Datum: the core's middle along its length, the yoke's insulated side face, and the yoke's edge next to the windings.
- Four clamps a transformer press the upper and lower yokes together from both sides. A yoke is 1210 mm long and 250 high; the insulation between it and the clamps is 900 long.
- M16 bolts join opposite clamps, 635 mm each way from the middle and 100 from the yoke's edge.
- M16 tie rods join upper and lower clamps, 240 mm each way and 28 out from the side face. They press the windings' end rings, which bear at the yoke's edge.
- Lifting lugs 20 mm thick are joined to the upper clamps, 700 mm each way. Core and coils weigh about 2.5 t (estimate), or 6.1 kN a joint.
- Room: the tank is 1520 mm long inside; 400 V leads rise 87 mm from the side face.
- Hot mineral oil. 480 a year.

A clamp is a beam in two directions: it squeezes the yoke from bolts at its ends, and the upper ones carry core and coils between lugs and tie rods. A channel with its flat back on the yoke and its flanges outward is stiff upright, but 29 times less so across the yoke.

The section is 200 x 50 mm with 10 mm walls. From lug to tie rod the lever is 460 mm, so 6.1 kN makes 2.8 kN m. At the section weakened by the rod's holes that gives 26 N/mm² (107 000 mm³), far below 235.

Across the yoke the same section has only 9200 mm³. A pull of 4 kN a bolt, spread over the insulation, makes 1.4 kN m there, or 150 N/mm²; with the 26 that is 176. So the bolts are tightened to 4 kN only, about 13 N m above the running torque of their self-locking nuts: a fully tightened M16 of class 8.8, some 70 kN, would bend the clamp for good. Even at 4 kN a straight clamp would press only on the insulation's ends and bow 0.7 mm off the yoke's middle. So the clamp is made with a bow of 2.7 mm between the end bolts, its back bulging toward the yoke: 4 kN pulls it straight and squeezes the whole insulation. The bow follows the line in which this load bends the clamp, 0.5 mm at the tie rods and 1.5 at the insulation's ends; an even arc would press in two places only.

The bolts pass outside the yoke's ends, so no hole is needed in the core steel. The tie rods pass through both flanges, and the inner flange presses the windings' rings. All holes are 17.5 mm.

At 1440 mm the clamp reaches 10 mm past the lugs and leaves 40 mm to each end of the tank. No rolled channel has this section, so it is welded from mild steel flat bar, one 200 x 10 and two 40 x 10, with full-penetration seams ground flush outside. It is then bowed and drilled, and stays bare because the oil keeps it from rusting.

CAD program (OpenSCAD, mm):

```openscad
// Yoke clamp. Y runs along the yoke and Z out from its side face;
// x = 0 is the clamp's mid-height, 100 from the yoke's edge next to the windings.
// It is drawn before fitting, with the bow that 4 kN a bolt pulls straight.

$fn = 96;

CLEAR_16 = 17.5;
LIMB_PITCH = 480;
CLAMP_H = 200;
CLAMP_W = 50;
CLAMP_T = 10;
CLAMP_L = 1440;
YOKE_BOLT_X = 635;
TIE_ROD_Y = 28;
// Distance from the clamp's middle, and how far the back stands off the yoke there.
BOW = [[0, 0], [120, 0.12], [240, 0.46], [360, 0.99], [450, 1.5], [540, 2.06], [635, 2.68], [720, 3.25]];

eps = 0.01;

function bow(y) = lookup(abs(y), BOW);

// Bar along Y about its middle, between two heights over the bowed back.
module bowed_bar(width, low, high, length) {
    ys = [for (k = [-12 : 12]) k * length / 24];
    rotate([90, 0, 90])
        linear_extrude(height = width, center = true)
            polygon(concat([for (y = ys) [y, low + bow(y)]], [for (y = ys) [-y, high + bow(y)]]));
}

// Channel along Y about its middle, where its bowed back touches z = 0; its flanges are up.
module channel(width, height, wall, length) {
    difference() {
        bowed_bar(width, 0, height, length);
        bowed_bar(width - 2 * wall, wall, height + eps, length + 2 * eps);
    }
}

difference() {
    channel(CLAMP_H, CLAMP_W, CLAMP_T, CLAMP_L);

    for (y = [-YOKE_BOLT_X, YOKE_BOLT_X])
        translate([0, y, -eps])
            cylinder(d = CLEAR_16, h = 2 * CLAMP_T);  // through the bowed back

    for (y = [-LIMB_PITCH / 2, LIMB_PITCH / 2])
        translate([0, y, TIE_ROD_Y + bow(y)])
            rotate([0, 90, 0])
                cylinder(d = CLEAR_16, h = CLAMP_H + 2 * eps, center = true);
}
```
